- Three water probes hang beneath the tunnel of a small twin-hulled boat. This part carries them and forms the upper half of their holder.
- Datum: the middle probe's axis, at the holder's centre; x aft, y to starboard, z up.
- Probes, lying fore and aft: 12 mm at y 0, 22 mm at y ±27. Their bodies run from 62 mm ahead of the datum to 83 mm behind it; the middle one's tip stands 10 mm further ahead.
- Lower half: a separate cap, pulled up by four M4 at x ±10, y ±11. It must grip the probes before the halves meet.
- Tunnel roof: flat underside at z 98. Two M5 bolts come down through it at x −20, y ±26, with a stiff plate above. No water may pass the bolts.
- Tunnel: about 147 mm wide at the roof.
- Load: 100 N aft on the probes, from driftwood. Weed must slide off.
- Salt water and silt. Five a year.

The probes need distance from the roof without a wake, so they hang on a single fin. Its section grows from 44 × 10 mm at the probes to 84 × 16 mm at the roof. The leading edge sweeps back 40 mm over its height, so weed slides down it. Whether it then slips off the probes, which reach further ahead, is to be tested.

The knock gives 100 × 98 = 9.8 N m at the roof. An oval flange, 110 × 76 mm, turns that into about 180 N of pull on the two bolts together. They screw into brass inserts in deep bosses, closed at the bottom, and an O-ring groove round each bolt keeps water out.

Below the fin, three half sleeves with 3.5 mm walls taper at both ends and are joined by a faired web. I cut them 0.5 mm short of the probes' centre plane, so the cap closes on the probes and not on this piece. Four M4 inserts sit between the probes.

Fin, flange and sleeves in one piece would need a complex mould. Powder-printed PA12 makes it without tooling, and it is dyed black.

CAD program (CadQuery, mm):

```python
"""Probe clamp. The pod's upper half on a swept fin, which hangs from the tunnel's roof and sheds weed."""

import cadquery as cq

ROOF_Z = 76
PROBES_X = 886
PROBE_Z = -22
PROBE_PITCH = 27
OPTICAL_D = 22
THERMAL_D = 12
FIN_X, FIN_ROOT, FIN_TIP, FIN_FLANGE, FIN_BOSS = 866, (84, 16), (44, 10), (110, 76, 5), (30, 13, 13.5)  # sections as chord and thickness
POD = (56, 18)
POD_WALL = 3.5
CLAMP_GAP = 1
CLAMP_BOLT_Y = 26
CAP_SCREW_PITCH = (20, 22)
O_RING = (10, 2)
O_RING_GROOVE = (2.6, 1.55)
INSERT = {3: (4, 4), 4: (5, 6), 5: (6, 8)}
SIDES = (-1, 1)


def foil(origin, chord, thickness):
    """A round-nosed level section about an origin, its chord along x."""
    points = [(0.5, 0.45 / thickness), (0.2, 0.42), (-0.15, 0.5), (-0.42, 0.3), (-0.5, 0)]
    points += [(u, -v) for u, v in points[-2::-1]]
    points = [(u * chord, v * thickness) for u, v in points]
    return cq.Workplane("XY", origin=origin).spline(points).close().val()


PROBE_SEATS = [(-PROBE_PITCH, OPTICAL_D), (0, THERMAL_D), (PROBE_PITCH, OPTICAL_D)]
CAP_SCREWS = [(a * CAP_SCREW_PITCH[0] / 2, b * CAP_SCREW_PITCH[1] / 2) for a in SIDES for b in SIDES]


def probe_pod():
    """Three tapered sleeves on a faired web; the middle probe's axis is x."""
    half = POD[0] / 2
    pod = cq.Workplane("XZ").ellipse(half - 1, POD[1] / 2).extrude(PROBE_PITCH, both=True)
    for y, d in PROBE_SEATS:
        sleeve = (
            cq.Workplane("XY", origin=(0, y, 0))
            .moveTo(-half, 0)
            .lineTo(-half, d / 2 + 1.2)
            .threePointArc((0, d / 2 + POD_WALL), (half, d / 2 + 1.2))
            .lineTo(half, 0)
            .close()
            .revolve(360, (0, 0, 0), (1, 0, 0))
        )
        pod = pod.union(sleeve)
    for y, d in PROBE_SEATS:
        pod = pod.cut(cq.Workplane("YZ", origin=(0, y, 0)).circle(d / 2).extrude(POD[0], both=True))
    return pod


roof_x, roof_z = FIN_X - PROBES_X, ROOF_Z - PROBE_Z
roof = cq.Workplane("XY", origin=(roof_x, 0, roof_z))
bolts = [(0, side * CLAMP_BOLT_Y) for side in SIDES]

upper = cq.Workplane("XY", origin=(0, 0, CLAMP_GAP / 2)).box(
    2 * POD[0], 2 * POD[0], POD[0], centered=(True, True, False)
)
fin = cq.Solid.makeLoft(
    [foil((0, 0, THERMAL_D / 2 + 1), *FIN_TIP), foil((roof_x, 0, roof_z - 1), *FIN_ROOT)]
)
clamp = probe_pod().intersect(upper).union(cq.Workplane(obj=fin))

for (length, width, height), centres in ((FIN_FLANGE, [(0, 0)]), (FIN_BOSS, bolts)):
    clamp = (
        clamp.copyWorkplane(roof)
        .pushPoints(centres)
        .ellipse(length / 2, width / 2)
        .extrude(-height)
    )

clamp = (
    clamp.copyWorkplane(roof)  # an O-ring round each bolt
    .pushPoints(bolts)
    .circle((sum(O_RING) + O_RING_GROOVE[0]) / 2)
    .circle((sum(O_RING) - O_RING_GROOVE[0]) / 2)
    .cutBlind(-O_RING_GROOVE[1])
    .copyWorkplane(roof)
    .pushPoints(bolts)
    .circle(INSERT[5][0] / 2)
    .cutBlind(-(INSERT[5][1] + 3))
)
clamp = clamp.cut(
    cq.Workplane("XY").pushPoints(CAP_SCREWS).circle(INSERT[4][0] / 2).extrude(POD[1] / 2 + 1)
)

result = clamp
```
